Between prints this carrier presses an ink pad up against a stamp's type; during the stroke it swings down and back by about 100°. Datum is its pivot axis at rest, and the middle plane. It turns on two fixed journals, 3.4 mm in diameter, whose flanges face each other 38.0 mm apart. Two links outside it, 19.3 mm from the middle, pull on riveted pins with 2 mm tails, 6.5 mm in front of the axis and level with it, with up to 35 N together. The pad's case is 33.6 × 11.2 mm. It rests 4.1 mm below the axis, centred 13.6 mm in front of it, and a spring tongue 15 mm wide hooks round behind, its inner face 5.2 mm behind the case's centre. The stamp's base plate lies 21 mm below the axis. The two legs of its head, 17 to 19 mm from the middle, have their feet 4.5 mm above the axis at rest; they come down with the type, to within 3.5 mm of the axis. The user slides the case off by hand, and ink gets everywhere. 30,000 a year.

The pad needs a flat floor and two arms in line, so this is a U of 1.2 mm DC01 steel from a progressive die. It is chromed, because ink can be wiped off chrome.

It is 37.8 mm wide, 0.1 mm clear of each flange. The floor carries the case and ends 4.8 mm behind the case's centre, so the tongue can hook round its plain edge; nothing has to be unscrewed to change the pad. The arms run back along the sides, 5.6 mm high, to eyes of 3 mm radius round the 3.5 mm pivot holes. The link pins are riveted in 2.1 mm holes in the same arms. The head's legs come down in the arms' own planes and pass the eyes by 0.5 mm; the floor's front edge sweeps round 20.3 mm from the axis, 0.7 mm clear of the base plate. So neither the eyes nor the floor have room to grow.

Each arm takes half the links' pull, 17.5 N, and bends most at the pin, between pivot and pad: 17.5 × 6.5 × 7.1 / 13.6 = 59 N mm. Across the pin's hole that is about 10 MPa, so the thickness is there for stiffness and firm rivets.

The model, in FreeCAD:

```python
"""Pad holder, as it stands at rest.

The pivot axis lies at y = 13.6, z = 22, and the case's centre at y = 0; -y is the front.
"""

import FreeCAD as App
import Part
from FreeCAD import Vector

LOOSE = 0.1  # goes on each punched hole that a pin passes
HOOD_BACK = 25
ROD_D = 2
PAD_PIVOT = (13.6, 22)
PAD_PIN = (7.1, 22)
PIVOT_D = 3.5
PIVOT_EYE_R = 3
HOLDER_T, HOLDER_R, HOLDER_X, HOLDER_Z, HOLDER_FRONT, ARM_R = 1.2, 0.8, 18.9, 16.7, -6, 2.8
CASE_T = 0.4
CASE_R = 0.4
CASE_D = 11.2


def cross_cylinder(centre, radius, half_length):
    """Cylinder along x, centred on x = 0, with its axis at centre (y, z)."""
    return Part.makeCylinder(
        radius, 2 * half_length, Vector(-half_length, centre[0], centre[1]), Vector(1, 0, 0)
    )


def edges_along_y(shape, z):
    """Edges that run along y at height z."""
    return [
        e
        for e in shape.Edges
        if all(abs(v.Z - z) < 1e-5 for v in e.Vertexes)
        and abs(e.Vertexes[0].X - e.Vertexes[-1].X) < 1e-5
    ]


back = CASE_D / 2 - CASE_T - CASE_R
top = PAD_PIVOT[1] + ARM_R

# side profile, over the full width
part = Part.makeBox(
    2 * HOLDER_X, back - HOLDER_FRONT, top - HOLDER_Z, Vector(-HOLDER_X, HOLDER_FRONT, HOLDER_Z)
)
front_top = [
    e
    for e in part.Edges
    if all(abs(v.Y - HOLDER_FRONT) < 1e-5 and abs(v.Z - top) < 1e-5 for v in e.Vertexes)
]
part = part.makeFillet(1.5, front_top)
arm = Part.makeBox(
    2 * HOLDER_X, PAD_PIVOT[0], 2 * ARM_R, Vector(-HOLDER_X, 0, PAD_PIVOT[1] - ARM_R)
)
eye = cross_cylinder(PAD_PIVOT, PIVOT_EYE_R, HOLDER_X)
pin_hole = cross_cylinder(PAD_PIN, (ROD_D + LOOSE) / 2, HOOD_BACK)
pivot_hole = cross_cylinder(PAD_PIVOT, PIVOT_D / 2, HOOD_BACK)
part = part.fuse(arm).fuse(eye).cut(pin_hole).cut(pivot_hole).removeSplitter()

# bent sheet: round outside, hollow inside
inside_x = HOLDER_X - HOLDER_T
inside_z = HOLDER_Z + HOLDER_T
inside = Part.makeBox(
    2 * inside_x, 2 * HOOD_BACK, PAD_PIVOT[1], Vector(-inside_x, -HOOD_BACK, inside_z)
)
inside = inside.makeFillet(HOLDER_R, edges_along_y(inside, inside_z))
part = part.makeFillet(HOLDER_R + HOLDER_T, edges_along_y(part, HOLDER_Z))
part = part.cut(inside).removeSplitter()

result = part
Part.show(result)
```
